This part lifts the indicator of an oil gauge on a sealed transformer, and lets it sink when oil is lost.

- Datum: the underside of the gauge's brass body, on the gauge's axis. The float rises against this face and drops 33 mm from it.
- It hangs in a steel neck with a bore of 31.4 mm, and is fitted through that neck.
- It carries an aluminium rod, 4 mm in diameter, which slides in the brass body and reaches 20 mm below the datum when the float is up. Rod and indicator together weigh 8.4 g.
- Two oil holes of 5 mm open in the datum face, 9.5 mm from the axis. They must stay open when the float is up.
- It lies in mineral oil of 0.88 g/cm³ for the transformer's life, from -25 to about 100 °C, at up to 0.3 bar.
- The transformer is filled with oil in a vacuum chamber, through the relief valve's open neck. As planned, the gauge and its float are already fitted by then.
- 600 a year are needed.

A float that slowly soaks up oil would report a loss that never happened. This one is closed-cell nitrile foam, made in a shut mould that gives it a closed skin.

The foam is not safe in the vacuum of filling: the gas in its cells then pushes outward with about 1 bar, and can jam the float in the neck or burst cells, which later soak up oil. So the plan must change: the gauge goes in only after filling, and its neck stands open in the chamber like the relief valve's.

It is 28 mm in diameter, which leaves 1.7 mm all round in the neck for oil to pass and for the rod's play. With a length of 50 mm it displaces about 27.6 cm³, or 27.6 x 0.88 = 24 g of oil. Rod and indicator take 8.4 g, so any foam below 0.5 g/cm³ floats.

The top is a shallow cone round a 12 mm land. Only the land touches the brass body, so the oil holes beyond it stay open.

The rod is bonded into a blind hole 20 mm deep and 4.1 mm wide, which leaves a thin film of glue. The sides taper both ways from the mould's parting, 10 mm below the top, so the float comes out without slides.

The part in FreeCAD (millimetres):

```python
"""Float."""

import math

import FreeCAD as App
import Part
from FreeCAD import Vector

float_d = 28
float_height = 50
float_parting = -10
float_rod_d = 4
float_rod_grip = 10
glue_gap = 0.1


def outline(corners):
    """A closed outline through (u, v) corners; a third number rounds that corner."""
    points = [Vector(c[0], 0, c[1]) for c in corners]
    edges = []
    first = last = None
    for i, corner in enumerate(corners):
        start = end = points[i]
        arc = None
        if len(corner) == 3:
            radius = corner[2]
            back = (points[i - 1] - points[i]).normalize()
            ahead = (points[(i + 1) % len(points)] - points[i]).normalize()
            half = back.getAngle(ahead) / 2
            start = points[i] + back * (radius / math.tan(half))
            end = points[i] + ahead * (radius / math.tan(half))
            middle = points[i] + (back + ahead).normalize() * (radius / math.sin(half) - radius)
            arc = Part.Arc(start, middle, end).toShape()
        if last is None:
            first = start
        else:
            edges.append(Part.LineSegment(last, start).toShape())
        if arc:
            edges.append(arc)
        last = end
    edges.append(Part.LineSegment(last, first).toShape())
    return Part.Face(Part.Wire(edges))


r, hole = float_d / 2, (float_rod_d + glue_gap) / 2
body = outline([
    (0, -float_height),
    (r - 1, -float_height, 4),
    (r, float_parting),
    (r - 0.2, -3, 3),
    (6, 0),
    (hole, 0),
    (hole, -2 * float_rod_grip),
    (0, -2 * float_rod_grip),
]).revolve(Vector(0, 0, 0), Vector(0, 0, 1), 360)

result = body
Part.show(result)
```
